Our robot fingers are cast in soft silicone, 15 mm round, and bend at notches. Between two notches a finger must neither twist nor get shorter when its wire pulls. Design the stiffener that is cast into these segments.

Heights are from the finger's axis, positive toward its back. The notch centres are 21 mm apart in some segments and 18.2 in others. Each notch is a half-round of 6.5 mm radius cut from the palm side, with its top at −1.0. The stiffener may reach up to 2 mm past a notch's edge. The wire's guard ends at −1.8 and a rubber strip starts at 4.5. A lead runs along the side, 5.8 mm from the middle plane. The mould can grip the stiffener by its side edges.

The two castings of a finger meet at the segment's middle, so the piece must bridge that seam. Wire pull: 86 N, half as much again at peak. Twelve a year; one size for both segments, please.

Silicone gives way under both twist and compression, so the segment needs something stiff and wide, yet thin enough to lie between the wire and the rubber strip.

A flat plate does this. It is 11 mm wide, which keeps its edges 0.3 mm inside the lead and gives the silicone a broad blade to hold on to. It is 8 mm long: exactly the stretch between the notches in the longer segment (21 − 13). In the shorter one it reaches 1.4 mm past each notch's edge, within the allowance. Half of it, 4 mm, sits in each casting, so it bridges the seam.

At 1.5 mm thick, even the whole peak pull of 129 N on its cross-section gives 129/(11 × 1.5) = 7.8 MPa, which is little for acrylic.

Acrylic sheet is light and cuts cleanly on a laser, so a dozen plates need no tool. The outline stays a plain rectangle. The silicone holds its faces and ends, and the straight side edges are what the mould grips.

CAD program (CadQuery, mm):

```python
"""Anti-twist plate: a plain rectangle, with x along the finger.

z = 0 is its underside, which lies 0.5 mm above the finger's axis.
"""

import cadquery as cq

PLATE = (8, 11, 1.5)

result = cq.Workplane("XY").box(*PLATE, centered=(True, True, False))
```
